Design the bearing hub for the pivots at both ends of a robot arm's lower link. Zero is the link's mid-plane.

The link's two aluminium plates are 2 mm thick, with inner faces at ±11.5 mm and 33 mm holes. The hub is bonded into both and sets their distance. The forks that hold the pivot have faces at ±15 mm or further out, and must not rub.

Inside go two bearings, 15 × 28 × 7. A pin and screw clamp their inner rings over a 15 mm sleeve, which alone must set the distance between the bearings.

A side load at the wheel tries to tilt the link in its fork with up to 119 N m; this is rare. Each bearing has a static rating of 2.25 kN. Yearly need: 32.

The tilting moment decides the layout: the further apart the bearings, the less each one carries. I use nearly the whole fork and make the hub 29 mm long, which puts the bearings' middles 22 mm apart. At 119 N m each still sees 5.4 kN, well above its static rating. The races may be marked, so this can only be a rare load.

The hub is turned from 6061-T6 bar. Its 36 mm middle holds the plates 23 mm apart, and 32.8 mm spigots leave 0.2 mm in the plates' holes for adhesive. That leaves 2.4 mm of wall round each bearing.

The seats are 27.99 mm for a press fit, and end at a 25 mm bore. One is 7 mm deep, the other 7.2 mm. The second outer ring therefore stops short of its shoulder, and the sleeve sets the distance.

The part in CadQuery (millimetres):

```python
"""Lower hub."""

import cadquery as cq

BEARING = {6000: (10, 26, 8), 6902: (15, 28, 7), 6805: (25, 37, 7), 6005: (25, 47, 12)}  # bore, outside, width
LEAD = 0.5  # lead-in chamfer
FIT = 0.01  # a bearing's journal is so much over size, k5, and its seat so much under, M7; a hub that slides over it is reamed three times as much over
BOND = 0.2  # taken off the diameter of a spigot that is bonded into a plate's hole
LOWER = dict(w=50, gap=23, rail=19, first=96, rows=8, rail_from=44, rail_to=460, half=13, web=4, node=84, step=25, nodes=15, start=62, end=452)
LINK_HUB_D, LINK_SPIGOT, LINK_HUB_BORE, LOWER_HUB_W = 36, 33, 25, 14.5  # the hub nearly fills the fork, with 22 mm between the middles of its bearings
SEAT_RELIEF = 0.2


def bearing_seat(size):
    return BEARING[size][1] - FIT, BEARING[size][2]


def link_hub(link, outer):
    """Bonded into both plates of a link; holds two 6902."""
    seat, width = bearing_seat(6902)
    inner, pilot = link["gap"] / 2, LINK_SPIGOT - BOND
    return (
        cq.Workplane("XY")
        .circle(LINK_HUB_D / 2)
        .extrude(inner, both=True)
        .union(cq.Workplane("XY").circle(pilot / 2).extrude(outer, both=True))
        .cut(cq.Workplane("XY").circle(LINK_HUB_BORE / 2).extrude(outer, both=True))
        .cut(cq.Workplane("XY", origin=(0, 0, -outer)).circle(seat / 2).extrude(width))
        .cut(cq.Workplane("XY", origin=(0, 0, outer)).circle(seat / 2).extrude(-(width + SEAT_RELIEF)))
        .faces("<Z or >Z")
        .edges()
        .chamfer(LEAD)
    )


result = link_hub(LOWER, LOWER_HUB_W)
```
